- Closes the open end of a sloping sheet cover on a robot's deck, next to the battery hatch.
- Datum: the deck's top face, on the robot's centreline.
- The cover's underside is level at 55 mm. Its flanks slope inward at 45°; their inner faces are 169.2 mm from the centreline at deck height.
- Two bars end flush behind it, 88 mm to each side, each with M4 threads at 30 and 45 mm height.
- Two filter drawers end 0.4 mm behind it, about 50 mm to each side, and rely on it to stay in.
- It comes off at every filter change, with a hand tool, and must go back without fitting work.
- Splashed and dusty, but carries no load beyond the drawers.
- Make 200 a year.

This is a flat lid for a trapezoid opening, so I laser it from 2 mm 5052 sheet and powder-coat it; no bend is needed.

The outline follows the opening with small gaps, so that it drops in every time: 0.3 mm over the deck, 0.5 under the cover's top and 1 mm measured level to each flank. That makes it 328 mm wide at the foot, 227 at the top and 54 high. The lowest 4 mm of each side is cut upright, which removes a sharp 45° tip.

Four 4.5 mm holes match the M4 threads in the bars, and a small plate lies under each pair of screw heads. Between them the sheet is plain, so it stands in front of both drawers and keeps them from sliding out. The gaps mean that it isn't a seal; it shields against splashes.

CAD program (CadQuery, mm):

```python
"""Bulkhead. Closes an end cover toward the hatch, and comes off for the filters; y is the height above the ground, and the deck's top face lies at y = 378."""

import math
import cadquery as cq

ROOT2 = math.sqrt(2)
BOX_TOP = 374
WALL = 4
DECK_TOP = BOX_TOP + WALL
COVER_Y = 195
COVER_BOTTOM = 355
COVER_TOP = 435
COVER_T = 2
BEARER_Y = 88
BULKHEAD_SCREWS_Z = (408, 423)
CLEARANCE = {3: 3.4, 4: 4.5, 5: 5.5, 6: 6.6, 8: 9}

low, high = DECK_TOP + 0.3, COVER_TOP - COVER_T - 0.5
reach = COVER_Y + COVER_BOTTOM - COVER_T * ROOT2 - 1
wall = (
    cq.Workplane("XY")
    .polyline([(a * y, z) for a, y, z in ((1, reach - low - 4, low), (1, reach - low - 4, low + 4), (1, reach - high, high), (-1, reach - high, high), (-1, reach - low - 4, low + 4), (-1, reach - low - 4, low))])
    .close()
    .extrude(COVER_T)
    .faces(">Z")
    .workplane(origin=(0, 0, 0))
    .pushPoints([(b * BEARER_Y, z) for b in (1, -1) for z in BULKHEAD_SCREWS_Z])
    .hole(CLEARANCE[4])
)

result = wall
```
